- Job: close the bottom of a micro servo, keep its motor and circuit board from dropping, and let the lead out.
- Datum: centre of the base, x lengthwise, z up. The case above is 20 x 8.4 mm, has side walls 0.8 mm thick and starts at z 6.4.
- Two 1 mm screws enter from below at (-8.85, -3.05) and (8.85, 3.05). Heads are 1.7 x 0.5 mm and may not stand proud.
- The case has 1.06 mm locating holes at (-8.85, 3.05) and (8.85, -3.05).
- Motor at x 6.01: 6 mm across, rear rim at z 1.7, wires from its middle.
- Board: underside z 7.1, x -9 to 2.85, edges at y ±3.2.
- Lead: three 0.8 mm cores side by side, out at x -10. A tongue on the case, 2.9 mm wide at z 6.4 on the outer face, widening inward by 20° a side and narrowing downward by 3° a side, presses it from above down to z 1.45.
- Light clamping only. Stored damp. Quantity: 300,000 a year.

No bearing sits in this cover, so it needs only an easy fit: two 0.95 mm pegs in the 1.06 mm holes. It is a plain moulded tray in glass-filled PBT, with a 0.8 mm floor and walls of about 0.8 mm, and it does not swell in damp storage.

Two ribs under the motor's rear rim end at z 1.55. They leave 0.15 mm, so they catch the motor without pushing it. They stand near the end wall, clear of the wires. Four side ribs rise past the rim to z 7.05 and back the board with a 0.05 mm gap.

The lead's notch is 3.1 mm wide at the rim and narrows to 2.5 mm at the floor, just over the 2.4 mm of the three cores. Its edges lean 3°, so the mould halves can shut along them. It also widens inward by 20° a side to match the tongue. With the tongue at z 1.45, the lead has 0.65 mm of height and is squeezed by 0.15 mm.

Corner notches 0.5 mm deep sink the screw heads.

The model, in build123d:

```python
"""Lower cover."""

import math
from build123d import *

CASE_L, CASE_W, CASE_R = 20, 8.4, 0.7
LOWER_SEAM = 6.4
EDGE_R = 0.4
DRAFT = 0.5
WALL, FLOOR = 0.8, 0.8
ROOM_R = 0.2
FLOOR_R = 0.15
CLEAR = 0.15  # between faces that only pass or back each other, for walls and ribs within 0.1
OUTPUT_X = -5.6
CORNER_X, CORNER_Y = 8.85, 3.05
COLUMN_R, PEG_COLUMN_R = 0.95, 0.55
SCREW_PLACES = [(-CORNER_X, -CORNER_Y), (CORNER_X, CORNER_Y)]
PEG_PLACES = [(x, -y) for x, y in SCREW_PLACES]
SCREW_HEAD_D, SCREW_HEAD_H = 1.7, 0.5
SCREW_CLEAR_D = 1.1
PEG_L = 2
LOWER_PEG_D = 0.95
FACE_GAP, LIFT = 0.05, 0.1  # under the board, and between the ribs and the case's side walls
DECK_UNDER = 11.7
POT_H = 2.6
POT_STANDOFF = 1.2
MOTOR_L = 10
MOTOR_STOP_W, MOTOR_STOP_L, MOTOR_STOP_PITCH = 0.6, 1.8, 1.8
BOARD_T = 0.8
BOARD_TOP = DECK_UNDER - POT_H - POT_STANDOFF
BOARD_Z = BOARD_TOP - BOARD_T
BACK_RIBS_X = (OUTPUT_X, 0.6)
LEDGE_L = 1
LEDGE_Y = 2.8
NOTCH_W, NOTCH_LEAN = 3.1, 3  # the notch narrows from the seam to 2.5 at the lead, as the mould's halves shut along its edges
DOVETAIL = 20
ON_BASE = (Align.CENTER, Align.CENTER, Align.MIN)


def level(z):
    return Plane.XY.offset(z)


def under(z):
    return Plane((0, 0, z), x_dir=(1, 0, 0), z_dir=(0, 0, -1))


def lean(height, angle):
    return height * math.tan(math.radians(angle))


def drafted(outline, start, end, angle=DRAFT):
    """The outline at height start, drawn to height end and narrowing on the way."""
    way = (0, 0, math.copysign(1, end - start))
    with BuildPart() as prism:
        extrude(level(start) * outline, abs(end - start), dir=way)
        draft([f for f in prism.faces() if abs(f.normal_at().Z) < 0.5], Plane((0, 0, start), z_dir=way), angle)
    return prism.part


def case_outline(inset=0.0):
    with BuildSketch() as outline:
        RectangleRounded(CASE_L - 2 * inset, CASE_W - 2 * inset, CASE_R - inset)
    return outline.sketch


def corner_blocks(radius, places):
    """Blocks that fill the case's corners and reach this radius past the screws and pegs."""
    with BuildSketch() as blocks:
        with Locations(*[(x + math.copysign(CASE_R + 1, x), y + math.copysign(CASE_R + 1, y)) for x, y in places]):
            RectangleRounded(2 * (radius + CASE_R + 1), 2 * (radius + CASE_R + 1), radius)
    return blocks.sketch


def room_outline(screw_r, peg_r, inset=0.0):
    """The inside of the case, between the corner columns of screws and pegs."""
    columns = [corner_blocks(radius, places) for radius, places in ((screw_r, SCREW_PLACES), (peg_r, PEG_PLACES)) if radius]
    length, width = CASE_L - 2 * (WALL + inset), CASE_W - 2 * (WALL + inset)
    with BuildSketch() as outline:
        Rectangle(length, width)
        add(columns, mode=Mode.SUBTRACT)
        fillet([v for v in outline.vertices() if math.isclose(abs(v.X), length / 2) or math.isclose(abs(v.Y), width / 2)], ROOM_R)
    return outline.sketch


def case_room(screw_r, peg_r, start, end):
    """The room of a case part, from its open end to its rounded floor."""
    prism = drafted(room_outline(screw_r, peg_r), start, end)
    with BuildPart() as room:
        add(prism)
        fillet(room.edges().group_by(Axis.Z)[-1 if end > start else 0], FLOOR_R)
    return room.part


def notch_wedge(width, bottom, overrun=0.0):
    """The lead's notch through the end wall, or the tongue in it: a dovetail that widens inward and up to the seam."""
    corners = [(-CASE_L / 2 + depth, width / 2 + lean(depth, DOVETAIL)) for depth in (-overrun, WALL + overrun)]
    with BuildPart() as wedge:
        with BuildSketch(under(LOWER_SEAM)):
            Polygon(*[(x, -y) for x, y in corners], *reversed(corners), align=None)
        extrude(amount=LOWER_SEAM - bottom)
        draft(wedge.faces().filter_by(Axis.X), under(LOWER_SEAM), DRAFT)
        draft([f for f in wedge.faces() if abs(f.normal_at().Y) > 0.5], under(LOWER_SEAM), NOTCH_LEAN)
    return wedge.part


def edge_ribs(places_x, outer, start, end):
    """Pairs of ribs on the side walls that bear on the board's edges."""
    inner = LEDGE_Y - lean(abs(end - start), DRAFT)
    with BuildPart() as ribs:
        with BuildSketch(level(start) if end > start else under(start)):
            with Locations(*[(x, side * (inner + outer) / 2) for x in places_x for side in (-1, 1)]):
                Rectangle(LEDGE_L, outer - inner)
        extrude(amount=abs(end - start), taper=DRAFT)
    return ribs.part


shell, room = drafted(case_outline(), LOWER_SEAM, 0), case_room(COLUMN_R, PEG_COLUMN_R, LOWER_SEAM, FLOOR)
head_notches = corner_blocks(SCREW_HEAD_D / 2 + 0.1, SCREW_PLACES)
notch = notch_wedge(NOTCH_W, FLOOR, WALL / 4)
ribs = edge_ribs(BACK_RIBS_X, (CASE_W - WALL) / 2, FLOOR, BOARD_Z - FACE_GAP)
with BuildPart() as cover:
    add(shell)
    fillet(cover.edges().group_by(Axis.Z)[0], EDGE_R)
    add(room, mode=Mode.SUBTRACT)
    extrude(head_notches, SCREW_HEAD_H, mode=Mode.SUBTRACT)
    with Locations(*SCREW_PLACES):
        Cylinder(SCREW_CLEAR_D / 2, LOWER_SEAM, align=ON_BASE, mode=Mode.SUBTRACT)

    # Notch for the lead, ribs that reach into the middle case and back the board, two that keep the motor in its seat, and pegs
    add(notch, mode=Mode.SUBTRACT)
    add(ribs)
    with Locations(*[(0, side * (CASE_W / 2 - LIFT), LOWER_SEAM) for side in (-1, 1)]):
        Box(CASE_L, 2 * WALL, BOARD_T, align=ON_BASE, mode=Mode.SUBTRACT)
    with BuildSketch(level(FLOOR)):
        with Locations(*[((CASE_L - WALL) / 2, side * MOTOR_STOP_PITCH / 2) for side in (-1, 1)]):
            Rectangle(MOTOR_STOP_L, MOTOR_STOP_W, align=(Align.MAX, Align.CENTER))
    extrude(amount=DECK_UNDER - MOTOR_L - CLEAR - FLOOR)
    with Locations(*[(x, y, LOWER_SEAM) for x, y in PEG_PLACES]):
        Cylinder(LOWER_PEG_D / 2, PEG_L, align=ON_BASE)
    chamfer(cover.edges().group_by(Axis.Z)[-1], 0.2)

result = cover.part
```
